An upright can on the exhaust of a vacuum pump needs a top that also carries the backing port. Measure from the can's upper edge, on its axis.

- The can is 304L tube, 76.1 mm outside with a 2 mm wall. The joint must be vacuum-tight.
- The port is KF25 and faces up: 40 mm outside, recess 26.2 × 2.5 mm, rim 3 mm, back at 15 degrees, bore 24 mm.
- Its clamp needs 15 mm free below the port face.
- A flat steel tie, 22 mm wide and 2 mm thick, will be fixed on the top surface from one side. Its end comes to 16 mm from the axis.
- The hose may pull 100 N sideways at the port; outside pressure is 1 bar.
- Make 300 a year.

One turned piece of 304L combines cover and port. A separate port tube would add a weld to leak-test.

The plate is 4 mm thick. At 1 bar over a 36 mm radius it sees about 1.24 × 0.1 × (36/4)² = 10 MPa. A 3 mm spigot, 71.3 mm across in the can's 72.1 mm bore, centres it for welding. A 2 mm radius on the top edge leaves a 2 mm land beside the 2 mm can wall, so both edges melt alike.

The neck is 28 mm outside, which leaves 2 mm between it and the tie. The port face stands 32 mm up, with 28 mm above the plate for clamp and tie. The hose's pull gives 100 N × 28 mm = 2.8 Nm at the neck's root, about 3 MPa.

The part in build123d (millimetres):

```python
"""Condenser lid."""

from math import radians, tan
from build123d import *

WALL = 2
TUBE_PLAY = 0.8
CAN_D = 76.1
LID_T, BACKING_H = 4, 32
LID_SPIGOT_R = CAN_D / 2 - WALL - TUBE_PLAY / 2
KF25 = (40, 26.2, 28, 24)  # outside, recess, neck, bore
KF_RIM = 3
KF_RECESS = 2.5
KF_TAPER = 15


def turned(*points):
    with BuildPart() as body:
        with BuildSketch(Plane.XZ):
            Polygon(*points, align=None)
        revolve(axis=Axis.Z)
    return body.part


def kf_flange(size, z):
    """Half section of a KF flange that faces up at z, from its neck round to its bore."""
    outside, recess, neck, bore = (d / 2 for d in size)
    back = z - KF_RIM - (outside - neck) * tan(radians(KF_TAPER))
    return [(neck, back), (outside, z - KF_RIM), (outside, z), (recess, z), (recess, z - KF_RECESS), (bore, z - KF_RECESS)]


r, neck, bore = CAN_D / 2, KF25[2] / 2, KF25[3] / 2
with BuildPart() as lid:  # KF25 backing port
    add(turned((bore, -3), (LID_SPIGOT_R, -3), (LID_SPIGOT_R, 0), (r, 0), (r, LID_T), (neck, LID_T), *kf_flange(KF25, BACKING_H)))
    fillet(lid.edges().filter_by(GeomType.CIRCLE).group_by(SortBy.RADIUS)[-1].sort_by(Axis.Z)[-1], 2)

result = lid.part
```
